- Job: two of the three ground contacts of a 1.2 kg table candle stand, one on each side of its base bar.
- Datum: centre of the joint with the bar, whose flat underside is 29 mm above the table.
- The bar is 32 mm wide and crosses this part at right angles. One 8 mm rivet joins them at the datum, and its hammered tail hangs 4 mm below this part.
- The contacts lie at least 135 mm apart, equally spaced about the datum, to keep the stand upright on a slope.
- Room: 175 mm overall across the bar.
- Load: 30 N on each contact.
- Used on bare tabletops, in a style that suits dark, hand-worked ironware.
- 200 a year.

A strap bent into an arch gives two feet from one blank. It is S235, 30 × 3 mm, laser-cut; the ends are curled first and the arch is bent after.

The middle 32 mm stays flat to seat the bar. From there the legs slope down at 24.5 degrees and end in scrolls of 9.5 mm outside radius. These rest on the table 154 mm apart, with rounded undersides that do not dig into it. The whole foot is 173 mm across.

The weakest section is at the 8.2 mm rivet hole. If the bar gives no support, 30 N × 77 mm = 2.3 N m acts on (30 − 8.2) × 3²/6 = 33 mm³, or 70 MPa. The arch leaves 26 mm below the strap, ample for the rivet's tail.

The part in OpenSCAD (millimetres):

```openscad
// Cross foot.

$fn = 96;

HOLE_PLAY = 0.2;  // the rivet in its hole
STRAP_W = 30;
STRAP_T = 3;
ARCH_H = 29;
ARCH_FLAT = 16;
ARCH_R = 10;
ARCH_ANGLE = 24.5;
SCROLL_R = 8;
SCROLL_ANGLE = 250;
BASE_RIVET_D = 8;

eps = 0.01;

// The straight between two opposite bends that together step aside by offset.
function slope(offset, r1, r2, angle) =
    (offset - (r1 + r2) * (1 - cos(angle))) / sin(angle);

// The point of a circle at an angle.
function on_circle(centre, r, angle) = centre + r * [cos(angle), sin(angle)];

// The points of an arc from one angle to another, both ends included.
function arc(centre, r, start, end) =
    let (n = ceil(abs(end - start) * $fn / 360))
    [for (i = [0:n]) on_circle(centre, r, start + (end - start) * i / n)];

STRAIGHT = slope(ARCH_H - STRAP_T, ARCH_R, SCROLL_R, ARCH_ANGLE);

// centres of the two bends, in the edge view
ARCH_C = [ARCH_FLAT, -STRAP_T / 2 - ARCH_R];
SCROLL_C = [
    ARCH_FLAT + (ARCH_R + SCROLL_R) * sin(ARCH_ANGLE) + STRAIGHT * cos(ARCH_ANGLE),
    -ARCH_H + STRAP_T / 2 + SCROLL_R
];

ARCH_END = 90 - ARCH_ANGLE;
SCROLL_START = -90 - ARCH_ANGLE;
SCROLL_END = SCROLL_START + SCROLL_ANGLE;

ARCH_OUT = ARCH_R + STRAP_T / 2;
ARCH_IN = ARCH_R - STRAP_T / 2;
SCROLL_OUT = SCROLL_R + STRAP_T / 2;
SCROLL_IN = SCROLL_R - STRAP_T / 2;

// edge view of one leg
module leg() {
    polygon(concat(
        [[0, 0]],
        arc(ARCH_C, ARCH_OUT, 90, ARCH_END),
        arc(SCROLL_C, SCROLL_IN, SCROLL_START, SCROLL_END),
        arc(SCROLL_C, SCROLL_OUT, SCROLL_END, SCROLL_START),
        arc(ARCH_C, ARCH_IN, ARCH_END, 90),
        [[0, -STRAP_T]]
    ));
}

module foot() {
    difference() {
        rotate([90, 0, 90])
            linear_extrude(height = STRAP_W, center = true)
                union() {
                    leg();
                    mirror([1, 0]) leg();
                }

        translate([0, 0, -STRAP_T - eps])
            cylinder(d = BASE_RIVET_D + HOLE_PLAY, h = STRAP_T + 2 * eps);
    }
}

foot();
```
